A small tracked robot carries a water monitor on a pipe that runs along its hull. We need the piece that holds the front of that pipe and ties the hull's sides together. All sizes are in mm from centreline, wheelbase middle and floor; front is −y.

- Hull sides: 3 mm steel, inner faces 278 apart.
- Pipe: 48.3 outside, axis at z = 172, lowered in from above, 90 ahead of its place, then slid back. The rear face of its mounting plate, 110 wide and 58 high, lies at y = −173, with four M6 screws at x ±42, z 172 ±18.
- The jet loads this support with up to 0.8 kN, up or down, and pushes the pipe back with up to as much.
- The deck's underside, at z = 216, rests here and is held by M4 screws at (±93, −198).
- Drive motors lie below z = 100. Above z = 158, stay within x ±130 to clear the cover's seal. The front lamps' 5 mm leads pass the web at about x ±110, z 200.

The pipe comes from above, so the web has an open U, 52 wide, that ends at z = 146. That leaves 42 mm of web under the pipe.

I take the whole 0.8 kN at mid-span: 800 × 278 / 4 = 55.6 N m. On 4 x 42 mm of web that gives 55,600 / (4 × 42² / 6) = 47 MPa, well under the 235 MPa of S235, without counting the flange below. So 4 mm steel sheet is enough, laser-cut and folded twice.

The upper fold makes two ears, from x = 26 to 106 on each side. Their tops lie at z = 216 under the deck, and 5.4 mm holes take pressed-in M4 nuts. The pipe's plate slides back under them, with its top at z = 201, 11 mm below. The lower fold is a 22 mm flange that stiffens the web's edge, and its underside at z = 104 clears the motors.

Ears and flange also hold the web against the push back. If all 0.8 kN comes here, each side of the U takes 400 N at z = 172, between the flange at 106 and the ear at 214: 400 × 66 × 42 / 108 = 10,270 N mm. Even if only 32 mm of the web's width bears it, that is 10,270 / (32 × 4² / 6) = 120 MPa. The flange gets 156 N a side, 97 mm from the hull: 156 × 97 / (4 × 22² / 6) = 47 MPa. Both are under 235 MPa.

The web's upper corners are cut away outside x = ±106 for the lamps' leads and the cover's seal. A 20 mm tab at each end passes through the hull side and is welded there.

The part in OpenSCAD (millimetres):

```openscad
// Cross member. It carries the feed pipe; the deck is screwed to its two ears, and takes the jet's push from them.

$fn = 96;
eps = 0.01;

SIDES = [1, -1];  // left, right
CLEAR_M6 = 6.6;
THIN = 2;  // the usual sheet thicknesses
THICK = 3;
HULL_IN = 139;
HULL_OUT = HULL_IN + THICK;
CLINCH_HOLE_M4 = 5.4;
TAB_L = 20;
CROSS_TAB_Z = 135;
RIM_Z = 158;
DECK_Z = 218;
DECK_SCREWS = [for (s = SIDES) [s * 93, -198]];
CROSS_Y = -173;
CROSS_FOOT_Z = 104;
CROSS_LIP = 22;
CROSS_EAR = 35;
CROSS_EAR_X = [26, 106];
CROSS_T = 4;
CROSS_BEND_R = CROSS_T;
PIPE_Z = 172;
LUG_BOLTS = [for (i = SIDES, j = SIDES) [i * 42, j * 18]];
RIM_R = 10;

EAR_UNDER = DECK_Z - THIN - CROSS_T;

// Points of an arc about c, from angle a to angle b.
function arc(c, r, a, b, n = 24) =
    [for (i = [0:n]) let (w = a + (b - a) * i / n) c + r * [cos(w), sin(w)]];

// The section of the folded strip: ear, web and lip, as (y, z).
module section() {
    ear_bend = [CROSS_Y - CROSS_BEND_R, EAR_UNDER - CROSS_BEND_R];
    lip_bend = [CROSS_Y + CROSS_T + CROSS_BEND_R, CROSS_FOOT_Z + CROSS_T + CROSS_BEND_R];
    inner = CROSS_BEND_R;
    outer = CROSS_BEND_R + CROSS_T;
    polygon(concat(
        [[CROSS_Y - CROSS_EAR, EAR_UNDER]],
        arc(ear_bend, inner, 90, 0),
        arc(lip_bend, outer, 180, 270),
        [[CROSS_Y + CROSS_LIP, CROSS_FOOT_Z],
         [CROSS_Y + CROSS_LIP, CROSS_FOOT_Z + CROSS_T]],
        arc(lip_bend, inner, 270, 180),
        arc(ear_bend, outer, 0, 90),
        [[CROSS_Y - CROSS_EAR, EAR_UNDER + CROSS_T]]
    ));
}

// What is cut from the web and the ears, seen from the front, as (x, z).
module openings() {
    // room for the pipe, between the ears
    hull()
        for (z = [PIPE_Z, 2 * DECK_Z - PIPE_Z])
            translate([0, z]) circle(CROSS_EAR_X[0]);

    // outside the ears, down to the rim
    for (m = [0, 1])
        mirror([m, 0])
            translate([CROSS_EAR_X[1], RIM_Z])
                offset(r = RIM_R) offset(delta = -RIM_R)
                    square([HULL_IN - CROSS_EAR_X[1] + RIM_R, DECK_Z - RIM_Z + RIM_R]);

    for (p = LUG_BOLTS)
        translate([p[0], PIPE_Z + p[1]]) circle(d = CLEAR_M6);
}

difference() {
    union() {
        rotate([90, 0, 90])
            linear_extrude(2 * HULL_IN, center = true) section();
        // tabs
        translate([-HULL_OUT, CROSS_Y, CROSS_TAB_Z - TAB_L / 2])
            cube([2 * HULL_OUT, CROSS_T, TAB_L]);
    }

    translate([0, CROSS_Y + CROSS_T + eps, 0])
        rotate([90, 0, 0])
            linear_extrude(CROSS_EAR + CROSS_T + 2 * eps) openings();

    for (p = DECK_SCREWS)
        translate([p[0], p[1], EAR_UNDER - eps])
            cylinder(d = CLINCH_HOLE_M4, h = CROSS_T + 2 * eps);
}
```
